A robot joint is held, when power fails, by a pin that springs up into the path of a six-pointed star on the motor's rotor. Design the pin. Heights are from the rear face of the wall that guides it.

- The wall is aluminium, 10 mm thick, with a reamed 6 mm hole. Motor windings begin at −12.
- The star turns between +7 and +9. Its points come to 2.2 mm from the pin's axis.
- Held down, the pin must clear the star; risen by 3 mm, it must catch it.
- A coil spring, 7.5 mm inside and 8.5 outside, stands on the wall and lifts the pin. Held down, it is 3.5 mm high.
- A solenoid plunger with a 5 mm flat end pushes the pin down; its end then stands at +16.
- Stopping the rotor strikes the pin sideways with an estimated 1.7 kN.
- 900 a year.

The blow decides this pin. The star hits 8 mm above the guide, so the stem sees 1.7 kN × 8 mm = 13.6 Nm. At 5.96 mm diameter that is about 650 MPa, which calls for quenched and tempered 42CrMo4. Every section is round, so it is turned.

The stem reaches down to −10 and fills the whole wall when held down, 2 mm short of the windings. Risen by 3 mm, it still has 6.7 mm of guide beyond its chamfer. In bare aluminium that would be too little. The blow acts 11.35 mm from the middle of this guide, so it would press the hole's mouth with 1700 / (5.96 × 6.7) × (1 + 6 × 11.35 / 6.7) = 475 MPa, and cast aluminium yields at about 200. A hard stop would widen the mouth, and the pin could then tilt and stick. The wall's designer is therefore asked for a hardened steel bush, pressed in flush, 6 mm inside, 12 outside and 10 long. Its steel takes the 475 MPa, and the aluminium round it bears 1700 / (12 × 10) × (1 + 6 × 13 / 10) = 125 MPa. The bush keeps the hole's 6 mm, so the stem is sized for it, and the spring stands on its end face. The wall as given still lacks it, and the pin must not go into service without it. The model below holds only the pin.

The 9 mm head covers the spring. Its top lies at 6.5, half a millimetre under the star; risen, it spans 6.5 to 9.5 and catches the star's full thickness. Above it a 3 mm neck passes the points with 0.7 mm to spare and ends at 16 under the plunger. A 0.5 mm radius eases the corner between stem and head.

The part in build123d (millimetres):

```python
"""Long brake pin."""

from types import SimpleNamespace
from build123d import *

LARGE = SimpleNamespace(
    name="Large", barrel=116, branch=111, blend=7, front=-61, band=10, face=67, crease=(-29, 0.48),
    seam=(42, 0.29), top=75, cap_edge=5, post_r=44, posts=(45, 135, 225, 315), post=15, grooves=(5, 38), facet=(36, 8),
    lip=107, socket=90, socket_depth=14, pocket=74, floor=57.5, way=(47, 18, -9, 32), dowel=(3, 40), radial=(4, 14, 8),
    gear=110, gear_z=(-56, -27), gear_bolts=(4, 40, 12, 51), gear_boss=74, output_z=-61, output_bolts=(5, 16, 8, 27), web=7, dish=68, hub=(28, 6),  # seat, bolt circle and length of a size 25 hat-type unit
    wave=(60, -49, -41), seat_z=-24, stator=(90, 56, -17, 1), winding=5, bulkhead=(8, 18), room=105, lead_hole=(14, 38, 7), retainer=(38.1, 2.1), v_ring=(20, 4),
    bearing=("6805", 25, 37, 7, 28.8), shaft=(21, 30), groove=(23.9, 1.2), tube=(20, 2), brake=(90, 32), star=(36, 8), washer=(33, 390), encoder=44,
    board=98, board_turn=90, notch=(-26, 14, -22), power_lead=4.4, motor_lead=4,
    rated=83, peak=150, motor="frameless motor 90 x 18, 48 V 400 W, 1.27 N m at 3000 rpm", reducer="hollow strain wave reducer, size 25, 100:1, with crossed roller bearing and lip seal")
SLIP = 0.04
PIN_HEAD = (9, 3.5, 6.5)
PIN_STEM = 6
PIN_NECK = 3
PLUNGER_Z = 16


def outline(points, plane=Plane.XY):
    """A closed sketch; a third number at a corner is a chamfer, a negative one a radius."""
    with BuildSketch(plane) as sketch:
        Polygon(*[p[:2] for p in points], align=None)
        for u, v, size in (p for p in points if len(p) == 3):
            corner = sketch.vertices().sort_by_distance((u, v, 0))[0]
            chamfer(corner, size) if size > 0 else fillet(corner, -size)
    return sketch.sketch


def profile(*points):
    """The half section of a round piece, as (diameter, z) corners."""
    return outline([(p[0] / 2, *p[1:]) for p in points], Plane.XZ)


j = LARGE

(head, low, high), foot = PIN_HEAD, j.bulkhead[0] - j.bulkhead[1]
with BuildPart() as part:
    revolve(profile((0, foot), (PIN_STEM - SLIP, foot, 0.3), (PIN_STEM - SLIP, low, -0.5), (head, low), (head, high, 0.3), (PIN_NECK, high), (PIN_NECK, PLUNGER_Z, 0.3), (0, PLUNGER_Z)))

result = part.part
```
